Lower half of a drone's motor pod. Datum: the rotor's axis meets the arm tube's axis; x outward, z up.
- It closes against an upper half of 70 mm diameter at z = 0, and together they clamp a 30 mm tube that ends at x = -46 and has an upright 5.1 mm cross hole at x = -58.
- M3 screws come down from the upper half at (-73, ±21.4), (-63, ±21.4) and (38.5, ±13).
- A motor controller, 56 x 48 mm, is potted into this part in a heat-conducting compound, with its transistors on the floor at z = -9.6 and its board's underside at z = -6.1. It passes 580 W in hover and 2.1 kW at peak; its losses must leave through this part.
- A light's plug, 16 mm wide, enters at the outer end, x = 44.
- Some pods carry a spray nozzle's mount below: rim at z = -18, M3 screws at x = ±18 reaching 6 mm in.
- Propeller wash from above, pesticide, hose water.
- 6,000 a year.

This part is the controller's heat sink as well as its lid, so it is die-cast aluminium with the transistors straight on its 2.4 mm floor. Twelve fins at 6 mm pitch stand 6 mm below it and run across the arm. They taper by 3 degrees a side for the die.

The rim stands back 1 mm for a compressed gasket. Pads at the outer end meet the upper half. Those at the clamp stop 0.2 mm short, so the screws squeeze the tube by that much and no more before the ears meet. A peg enters the tube's cross hole.

The six closing holes are drilled and tapped through. The two for the nozzle mount are blind, in bosses that rise inside the floor, so water can't follow a screw to the electronics. Every pod gets them, which keeps one casting.

CAD program (CadQuery, mm):

```python
"""Pod cover."""

import math
import cadquery as cq

CAST_DRAFT = 3
CARBON_D = 30
POD_R = 35
POD_BOTTOM = -12
POD_WALL = 2.4
FIN_Z = -18
POD_TAIL, POD_TUBE_END, POD_NOSE, POD_BARREL = -90, -46, 44, 17.6
CLAMP_SCREWS = [(x, y) for x in (-73, -63) for y in (-21.4, 21.4)]  # tightened to 0.8 N m; placed to clear the next arm when the drone is folded
NOSE_SCREWS = [(38.5, y) for y in (-13, 13)]
EAR_REACH = 25.4
CLAMP_BAND = 19
CLAMP_GAP = 0.2  # the screws squeeze the tube by so much at most, then the ears meet
PEG_X, PEG_HOLE, PEG_TIP = -58, 5.1, 12.6  # a peg in each half enters the tube's cross hole, and sets the rotor upright
POD_GAP = 1
POD_NECK, POD_NECK_ROOM = ((-59, 16), (-16, 30)), ((POD_TUBE_END + 2, 18), (-16, 27.2))
FIN_PITCH, MOUNT_SCREW_X = 6, 18
MOUNT_BOSS_TOP, MOUNT_DRILL, MOUNT_TAP = -6.6, 9.5, 8.4  # the mount's holes are blind; depths at full diameter, without the drill's point


def slope(angle):
    return math.tan(math.radians(angle))


def oblong(x0, x1, y0, y1):
    return [(x0, y0), (x1, y0), (x1, y1), (x0, y1)]


def drafted(points, z0, z1):
    """A prism that has the outline at z0 and narrows toward z1."""
    return cq.Workplane("XY", origin=(0, 0, z0)).polyline(points).close().extrude(z1 - z0, taper=CAST_DRAFT)


def rod(x, z0, z1, d):
    """A round upright pin of diameter d at z0, narrowing toward z1 by the draft."""
    length = abs(z1 - z0)
    return cq.Solid.makeCone(d / 2, d / 2 - length * slope(CAST_DRAFT), length, cq.Vector(x, 0, z0), cq.Vector(0, 0, z1 - z0))


def about_z(profile):
    """Revolves a section of (radius, z)."""
    return cq.Workplane("XZ").polyline(profile).close().revolve(360, (0, 0, 0), (0, 1, 0))


def about_x(profile):
    """Revolves a section of (x, radius)."""
    return cq.Workplane("XZ").polyline(profile).close().revolve(360, (0, 0, 0), (1, 0, 0))


def both_sides(edge):
    """An anticlockwise outline about x from its edge on the +y side, which runs toward +x."""
    return [*[(x, -y) for x, y in edge], *reversed(edge)]


def pod_form(wall):
    """The lower half of the pod: round case and neck. With a wall, the room inside."""
    z0, z1 = (1 if wall else 0), POD_BOTTOM + wall
    r, lean = POD_R - wall, abs(z1) * slope(CAST_DRAFT)
    case = about_z([(0, z0), (r + z0 * slope(CAST_DRAFT), z0), (r - lean, z1 + 1.5), (r - lean - 1.5, z1), (0, z1)])
    return case.union(drafted(both_sides(POD_NECK_ROOM if wall else POD_NECK), z0, z1 + 0.4))


def pod_half():
    """The shell with its tube clamp."""
    clamp_end = CLAMP_SCREWS[-1][0]
    barrel = about_x([(POD_TAIL, 0), (POD_TAIL + 1, CLAMP_BAND), (clamp_end + 5.5, CLAMP_BAND), (clamp_end + 7, POD_BARREL), (POD_TUBE_END + 2, POD_BARREL),
                      (POD_TUBE_END + 9, abs(POD_BOTTOM) - 1), (POD_TUBE_END + 9, 0)])
    return barrel.union(pod_form(0))


def pod_room():
    """The room for the controller, the cable way and the seat of the tube with its peg."""
    r = CARBON_D / 2
    seat = about_x([(POD_TAIL - 1, 0), (POD_TAIL - 1, r), (POD_TUBE_END + 0.1, r), (POD_TUBE_END + 0.9, r - 2),
                    (POD_TUBE_END + 7, abs(POD_BOTTOM) - POD_WALL - 1.2), (POD_TUBE_END + 7.5, 0)])
    return seat.union(pod_form(POD_WALL)).cut(cq.Workplane(obj=rod(PEG_X, -r - 0.5, -PEG_TIP, PEG_HOLE - 0.05)))


NOSE_PLAN = both_sides(((POD_R - 6, 18), (POD_NOSE, 17)))


def cover_casting():
    cover = pod_half().union(drafted(NOSE_PLAN, 0, POD_BOTTOM + 1))
    # Cooling fins across the underside, and two bosses for a nozzle mount
    for k in range(-5, 5):
        x = (k + 0.5) * FIN_PITCH
        half = math.sqrt((POD_R - 2.5) ** 2 - (abs(x) + 1) ** 2 * 0.9)
        cover = cover.union(drafted(oblong(x - 1.2, x + 1.2, -half + 1, half - 1), POD_BOTTOM + 1, FIN_Z))
    for k, half in ((-6, 20), (-7, 18)):  # two more under the neck
        x = (k + 0.5) * FIN_PITCH
        cover = cover.union(drafted(oblong(x - 1.2, x + 1.2, -half, half), POD_BOTTOM + 1, FIN_Z))
    for x in (-MOUNT_SCREW_X, MOUNT_SCREW_X):
        cover = cover.union(cq.Workplane(obj=rod(x, POD_BOTTOM + 1, FIN_Z, 7.6)))
    for x, y in CLAMP_SCREWS:
        cover = cover.union(drafted(oblong(x - 3.8, x + 3.8, *sorted((y * 0.6, math.copysign(EAR_REACH, y)))), -POD_GAP, -9))

    cover = cover.cut(pod_room())
    floor, top = POD_BOTTOM + 3.4, 1
    spread = (top - floor) * slope(CAST_DRAFT)
    cover = cover.cut(drafted(oblong(POD_R - 6 - spread, POD_NOSE + 1 + spread, -8 - spread, 8 + spread), top, floor))
    for x in (-MOUNT_SCREW_X, MOUNT_SCREW_X):
        cover = cover.union(cq.Workplane(obj=rod(x, POD_BOTTOM + 1, MOUNT_BOSS_TOP, 7.2)))

    # The rim stands back for the gasket. Pads at the nose meet the housing; those of the clamp stop short, so that its screws squeeze the tube
    cover = cover.cut(cq.Workplane("XY", origin=(0, 0, -POD_GAP)).box(300, 200, 50, centered=(True, True, False)))
    for _, y in NOSE_SCREWS:
        cover = cover.union(drafted(oblong(POD_R + 0.2, POD_NOSE - 1, y - 3.4, y + 3.4), -POD_GAP, 0))
    for x, y in CLAMP_SCREWS:
        y0, y1 = sorted(math.copysign(v, y) for v in (POD_BARREL + 0.2, EAR_REACH))
        cover = cover.union(drafted(oblong(x - 3.8, x + 3.8, y0, y1), -POD_GAP, -CLAMP_GAP))
    return cover


cover = cover_casting().cut(cq.Workplane("XY").pushPoints(CLAMP_SCREWS + NOSE_SCREWS).circle(3 / 2).extrude(POD_BOTTOM))
for d, depth in ((3, MOUNT_TAP), (2.5, MOUNT_DRILL)):
    cover = cover.cut(
        cq.Workplane("XY", origin=(0, 0, FIN_Z))
        .pushPoints([(-MOUNT_SCREW_X, 0), (MOUNT_SCREW_X, 0)])
        .circle(d / 2)
        .extrude(depth)
    )

result = cover
```
